This handle works the latch of an outdoor cabinet. It is turned 90° by a bare or gloved hand, a few times a year, for decades.

Distances are from the spindle's axis and out from the door's face.

- Spindle: 15 mm round, end face 44 mm out. The handle is joined to it for good.
- Padlock hasp: joined to the handle's back, 24 mm wide, from 30 to 52 mm below the axis, also 44 mm out.
- A fixed lock tab on the door stands 34 mm out, 43 to 46 mm below the axis. The handle passes over it.
- The latch needs 2.4 N m; the hand should feel well under 70 N.
- A full hand, 200 N at 100 mm below the axis, may pull in any direction without bending the handle.
- Nothing may stand more than 85 mm out from the door.
- Rain and sun; 400 a year.

Strength against a straight pull sets the section. 200 N acting 92.5 mm from the spindle's edge gives 18.5 N m. A 25 × 6 mm strip has a modulus of 150 mm³, so it sees 123 MPa against about 210 MPa yield for 304 stainless. At 4 mm thick it would see 277 MPa and stay bent.

Stainless needs no coating for a hand to wear through, and it welds directly to the spindle and hasp. The strip is laser cut, bent at both ends over a radius punch and polished after welding.

The straight grip runs 113 mm below the axis, so a hand centred at 100 mm turns the latch with 24 N. The strip's back is 44 mm off the door, which leaves room for fingers and clears the lock tab by 10 mm.

Both ends curve toward the door on a 24 mm outside radius and have 5 mm rounded corners, so no cut end faces the hand. The outer face is 50 mm out.

CAD program (OpenSCAD, mm):

```openscad
// Handle. The origin is on the spindle's axis at the handle's outer face, 50 mm out from the door's face;
// y points up and z away from the door.

$fn = 96;

HANDLE_W = 25;
HANDLE_T = 6;
HANDLE_CORNER = 5;
HANDLE_UP = 34;
HANDLE_DOWN = 113;
HANDLE_R = 24;
HANDLE_TIP = 9;
HANDLE_TOP_BEND = 85;
HANDLE_END_BEND = 65;
eps = 0.01;

top = [HANDLE_UP, -HANDLE_R];      // centres of the bends
end = [-HANDLE_DOWN, -HANDLE_R];

function toward(point, length, angle) = point + length * [cos(angle), sin(angle)];

function arc(centre, r, from, to, steps = $fn / 2) =
    [for (i = [0 : steps]) toward(centre, r, from + (to - from) * i / steps)];

function reversed(points) = [for (i = [len(points) - 1 : -1 : 0]) points[i]];

// Ends of the handle, at radius r from the centres of the bends
function top_tip(r) =
    toward(toward(top, r, 90 - HANDLE_TOP_BEND), HANDLE_TIP, -HANDLE_TOP_BEND);
function end_tip(r) =
    toward(toward(end, r, 90 + HANDLE_END_BEND), HANDLE_TIP, 180 + HANDLE_END_BEND);

// One face of the bent sheet, from tip to tip
function face(r) = concat(
    [top_tip(r)],
    arc(top, r, 90 - HANDLE_TOP_BEND, 90),
    arc(end, r, 90, 90 + HANDLE_END_BEND),
    [end_tip(r)]
);

module bent() {
    polygon(concat(face(HANDLE_R), reversed(face(HANDLE_R - HANDLE_T))));
}

// Cuts both corners of a tip that ends at x = 0 and points along +x
module corners() {
    rotate([90, 0, 0])
        linear_extrude(HANDLE_T + 2 * eps, center = true)
            for (side = [0, 1])
                mirror([0, side])
                    translate([-HANDLE_CORNER, HANDLE_W / 2 - HANDLE_CORNER])
                        difference() {
                            square(HANDLE_CORNER + eps);
                            circle(HANDLE_CORNER);
                        }
}

module handle() {
    rotate([90, 0, 90])
        difference() {
            linear_extrude(HANDLE_W, center = true)
                bent();
            translate(top_tip(HANDLE_R - HANDLE_T / 2))
                rotate(-HANDLE_TOP_BEND)
                    corners();
            translate(end_tip(HANDLE_R - HANDLE_T / 2))
                rotate(180 + HANDLE_END_BEND)
                    corners();
        }
}

handle();
```
